- Holds two charging contacts and an infrared receiver at the rear of a robot, and insulates the contacts from each other at 42 V.
- Datum: top of the base plate for heights, the robot's upright axis for depth, its centre plane for width.
- Contacts: copper strips 70 x 14 x 4 mm with 4 mm corners, centred 28 and 50 mm up, outer faces 267 mm from the axis.
- Each strip is bolted through two metal bushes of 7.9 mm diameter, 44 mm apart.
- Receiver: body threaded M10 x 1.5, 22 mm long under its head, without a nut, 69 mm up.
- Rear cover: inside radius 268.8 mm about the axis. Its window is 84 mm wide.
- Base plate: 4 mm thick, two 5.5 mm holes 38 mm each side of centre, 254 mm from the axis.
- Load: the dock presses each strip with 20 N.
- 300 a year.

Acetal insulates, mills cleanly and takes a thread, so one block does the whole job without a mould.

It is 96 mm wide, 84 mm high and 20 mm deep. With its face 264 mm from the axis, its edges clear the curved cover by 0.5 mm and close off the window behind. Two pockets, 1 mm deep with 0.2 mm of play, keep the strips from turning and leave them 3 mm proud. Their 4 mm corners suit an 8 mm cutter. 7.6 mm of plastic remains between the pockets.

The bushes pass through 8 mm holes. The receiver has no nut, so it screws into the block: its hole is drilled 8.5 mm and tapped M10 x 1.5 right through. The program draws this thread as a plain 10 mm hole.

Two M5 threads, 14 mm deep, enter from below in the middle of the depth. The dock's push tips the block about its front edge: (20 x 28 + 20 x 50) / 10 = 156 N, or 78 N per screw, which is light for such a long thread in acetal.

CAD program (build123d, mm):

```python
"""Contact block, drawn lying on its back.

y counts up from the top of the base plate, and z outward from the block's face, which stands 264 mm from the robot's axis.
FORE points down to the plate here. CHASSIS_Z, CONTACT_HEIGHTS and RECEIVER_Z count from the floor.
"""

from build123d import *

PLATE = 4
CHASSIS_Z = 124
CHASSIS_TOP = CHASSIS_Z + PLATE
BLOCK = (96, 20, 84)
BLOCK_SCREW_X = 38
BLOCK_THREAD = 14
CONTACT = (70, 14, 4)
CONTACT_R = 4
CONTACT_SUNK = 1
CONTACT_PLAY = 0.2
CONTACT_HEIGHTS = (156, 178)
CONTACT_SCREW_PITCH = 44
CONTACT_BUSH = (8, BLOCK[1] - CONTACT_SUNK + 0.1)  # longer than its hole: screw and nut clamp only metal
RECEIVER_Z = 197
RECEIVER_D = 10
FORE = (0, -1, 0)


def facing(point, way):
    """A place whose z axis points the given way."""
    return Plane(origin=point, z_dir=way).location


with BuildPart() as block:
    Box(BLOCK[0], BLOCK[2], BLOCK[1], align=(Align.CENTER, Align.MIN, Align.MAX))
    with BuildSketch():
        with Locations(*[(0, z - CHASSIS_TOP) for z in CONTACT_HEIGHTS]):
            RectangleRounded(CONTACT[0] + 2 * CONTACT_PLAY, CONTACT[1] + 2 * CONTACT_PLAY, CONTACT_R)
    extrude(amount=-CONTACT_SUNK, mode=Mode.SUBTRACT)
    with Locations(*[(0, z - CHASSIS_TOP) for z in CONTACT_HEIGHTS]), GridLocations(CONTACT_SCREW_PITCH, 0, 2, 1):
        Hole(CONTACT_BUSH[0] / 2)
    with Locations((0, RECEIVER_Z - CHASSIS_TOP)):
        Hole(RECEIVER_D / 2)  # M10 x 1.5 thread, drawn at its full diameter
    with Locations(*[facing((s * BLOCK_SCREW_X, 0, -BLOCK[1] / 2), FORE) for s in (1, -1)]):
        Hole(5 / 2, BLOCK_THREAD)
        Hole(4.2 / 2, BLOCK_THREAD + 3)

result = block.part
```
